When a drone's recovery latch turns, this lid must fly open, leave the aircraft and pull out a pilot chute by its lanyard. Stations run aft from the nose, heights up from the propeller axis. The lid covers a parachute pack 106 wide, from 1,301 to 1,485 and up to 196, on a body whose top falls from 114 at 1,270 to 96 at 1,450. That top is cut away from 1,276 to 1,502, down to 96 up in front and 72 behind. Fixed covers meet it in front, along a line from 1,267 (90 up) to 1,235 (185 up) and from there straight up to 227, and behind, along one from 1,527 (218 up) to 1,465 (62 up). At that line's upper end a 3 mm pin crosses a 12.6 mm gap between fixed knuckles. The latch's finger reaches back to 1,259 with its underside 146 up, and swings aside by 90°. A 14 mm spring pushes up with about 11 N at station 1,260, 24 right of centre; its top is 141 up when the lid is shut. The parachute's 3 mm riser runs aft outside the front cover and on into the pack, 56 right of centre and 160 up. Forty a year, for outdoor use.

The lid has to be light, curved and full of small features, so it is sintered PA12 with a 1.5 mm wall and a 2.5 mm flange that lies on the body. It keeps 1 mm from the covers at both ends, but 4 mm in front from 185 up, since its front swings forward by 3 mm as it rises.

A plain hinge would hold the lid on the aircraft. This knuckle is a hook instead, 12 mm wide, with a 3.3 mm slot that faces aft while the lid is shut. Upward pull can't free it then. Once the lid has swung back by 90° the slot faces down, and a 12 mm heel on the knuckle strikes the fixed cover and levers the hook off its pin.

At the front a 5 mm lip lies 0.2 mm under the latch's finger, which overlaps it by 8 mm. The spring presses on the same lip, 267 mm from the hinge, where it lifts best. The lanyard ties to a 5 mm eye in a 4 mm rib under the roof.

A lip from wall to wall would keep the lid on the aircraft. The riser passes 13 mm above the lip's level, and lip, walls and roof would close a ring round it, so the lid would stay threaded on the riser and could foul the parachute. The lip therefore ends 40 right of centre, 16 mm short of the riser's line. A 3 mm web hangs that end from the roof, since the thin left wall alone would twist under the latch's pull. Between web and right wall the lid is open below, so it lifts clear of the riser.

The model, in CadQuery:

```python
"""Parachute lid. Its knuckle is an open hook. The airstream throws the lid back until its heel levers it off the pin; it flies away and draws the pilot chute out."""

import math
import cadquery as cq

SIDES = (-1, 1)
BOND, PLAY = 0.1, 0.3  # glue line; clearance of printed and laser-cut pieces
COVER_WALL = 1.5
COVER_FLANGE = 2.5
BODY_FRONT = 262
BODY_REAR = 1766
BODY = [(BODY_FRONT, 85, -77, 93, 2), (375, 93, -81, 101, 2.15), (540, 102, -86, 107, 2.4), (690, 105, -88, 108, 2.5), (770, 105, -88, 110, 2.5),
        (865, 105, -88, 129, 2.5), (960, 105, -88, 139, 2.5), (1090, 105, -88, 135, 2.5), (1270, 103, -85, 114, 2.5), (1450, 95, -82, 96, 2.45),
        (1600, 86, -82, 86, 2.4), (BODY_REAR, 72, -78, 72, 2.3)]
ARM_TOP = 17
LID_HUMP = [(1239, 70, -146, 266, 2), (1380, 71, -127, 247, 2), (1509, 67, -112, 222, 2), (1620, 57, -90, 176, 2.1), (1716, 48, -70, 141, 2.4), (1768, 46, -66, 135, 2.6)]
LID_HINGE = (1527, 218)
LID_EDGE = [(1236, 290), (1236, 185), (1268, 90), (1365, 83, 200), (1464, 62), (LID_HINGE[0] - 0.5, LID_HINGE[1]), (1520, 290)]
KNUCKLE_D, KNUCKLE_HALF, HINGE_HALF, HINGE_PIN_D, HEEL = 10, 6, 14, 3, 12
CHUTE_LATCH = (1229, 163)
LIP_T = 5
LIP_Z = CHUTE_LATCH[1] - ARM_TOP - 0.2 - LIP_T
LANYARD_EYE = (1420, 230)


def prism(corners, half):
    """A side view outline through corners (x, z) or (x, z, radius), extruded to both sides."""
    body = cq.Workplane("XZ", origin=(0, half, 0)).polyline([c[:2] for c in corners]).close().extrude(2 * half)
    for corner in corners:
        if len(corner) > 2:
            body = body.edges(cq.selectors.NearestToPointSelector((corner[0], 0, corner[1]))).fillet(corner[2])
    return body


def block(xs, ys, zs):
    return cq.Workplane("XY", origin=(xs[0], ys[0], zs[0])).box(xs[1] - xs[0], ys[1] - ys[0], zs[1] - zs[0], centered=False)


def both(half):
    return (-half, half)


def rod(x, z, half, d):
    """A round boss or hole across the lid."""
    return cq.Workplane("XZ", origin=(x, half, z)).circle(d / 2).extrude(2 * half)


def row_at(rows, x):
    """The row at a station, on curves through the rows that never overshoot them."""
    rates = [[(v - u) / (b[0] - a[0]) for u, v in zip(a, b)] for a, b in zip(rows, rows[1:])]
    slopes = [rates[0], *([2 * p * q / (p + q) if p * q > 0 else 0 for p, q in zip(a, b)] for a, b in zip(rates, rates[1:])), rates[-1]]
    k = sum(row[0] < x for row in rows[1:-1])
    h = rows[k + 1][0] - rows[k][0]
    t = (x - rows[k][0]) / h
    return [(1 + 2 * t) * (1 - t) ** 2 * a + t * (1 - t) ** 2 * h * p + t * t * (3 - 2 * t) * b + t * t * (t - 1) * h * q
            for a, b, p, q in zip(rows[k], rows[k + 1], slopes[k], slopes[k + 1])]


def flank(row, inset, side, draft=0.0):
    """One side of a section, from spine to keel; full sections lean away from the seam by the draft."""
    x, half, bottom, top, full = row
    half, high, lean, points = half - inset, (top - bottom) / 2 - inset, draft * (full - 2), []
    for k in range(17):
        v, u = math.cos(math.pi * k / 16), math.sin(math.pi * k / 16)
        reach = (abs(u) ** full + abs(v) ** full) ** (-1 / full)
        points.append(cq.Vector(x, side * half * u * reach, (top + bottom) / 2 + high * v * reach * (1 - lean * u * reach)))
    ends = [cq.Vector(0, way * side * half, -lean * high) * (math.pi / 16) for way in (1, -1)]
    return cq.Edge.makeSpline(points, tangents=ends, parameters=[float(k) for k in range(17)], scale=False)


def stations(rows, count, front=0.0, rear=0.0):
    first, last = rows[0][0] + front, rows[-1][0] - rear
    return [row_at(rows, first + (last - first) * k / count) for k in range(count + 1)]


def loft(rows, inset, draft=0.0):
    sections = [cq.Wire.assembleEdges([flank(row, inset, side, draft) for side in SIDES]) for row in rows]
    return cq.Workplane(obj=cq.Solid.makeLoft(sections))


def hull(rows, inset=0.0, front=0.0, rear=0.0):
    """A smooth body through rows; front and rear shorten it, for the room inside a closed end."""
    return loft(stations(rows, 10, front, rear), inset)


def fuselage(inset=0.0):
    return loft(stations(BODY, 24), inset, draft=0.1)


def cover(rows, edge, front=-1.0, wall=COVER_WALL):
    """A length of the yellow cover: its hump, and a flange that lies on the fuselage."""
    return (
        fuselage(-COVER_FLANGE - BOND)
        .union(hull(rows))
        .intersect(prism(edge, 150))
        .cut(hull(rows, wall, front, -1))
        .cut(fuselage(-BOND))
    )


(x, z), (u, v) = LID_HINGE, LANYARD_EYE
inside = (
    block((1251, 1269), (-80, 40), (LIP_Z, LIP_Z + LIP_T))  # it ends short of the riser, which would else thread the lid
    .union(block((1251, 1269), (37, 40), (LIP_Z, 240)))  # a web hangs the lip's free end from the roof
    .union(prism([(u - 24, v + 20), (u - 5, v - 6, 4), (u + 5, v - 6, 4), (u + 24, v + 20)], 2))
    .cut(rod(u, v, 2, 5))
    .intersect(hull(LID_HUMP, COVER_WALL / 2))
)
lid = cover(LID_HUMP, LID_EDGE, front=2).union(inside)

# The middle knuckle of the lid, with the heel that stops it at a right angle.
lid = (
    lid.cut(rod(x, z, HINGE_HALF + 0.5, KNUCKLE_D + 1))
    .union(rod(x, z, KNUCKLE_HALF, KNUCKLE_D))
    .union(block((x - 14, x - 2), both(KNUCKLE_HALF), (z - 3, z + 3)))
    .union(block((x - 8, x), both(KNUCKLE_HALF), (z, z + HEEL)))
    .cut(rod(x, z, 40, HINGE_PIN_D + PLAY))
    .cut(block((x, x + KNUCKLE_D), both(KNUCKLE_HALF), (z - (HINGE_PIN_D + PLAY) / 2, z + (HINGE_PIN_D + PLAY) / 2)))
)

result = lid
```
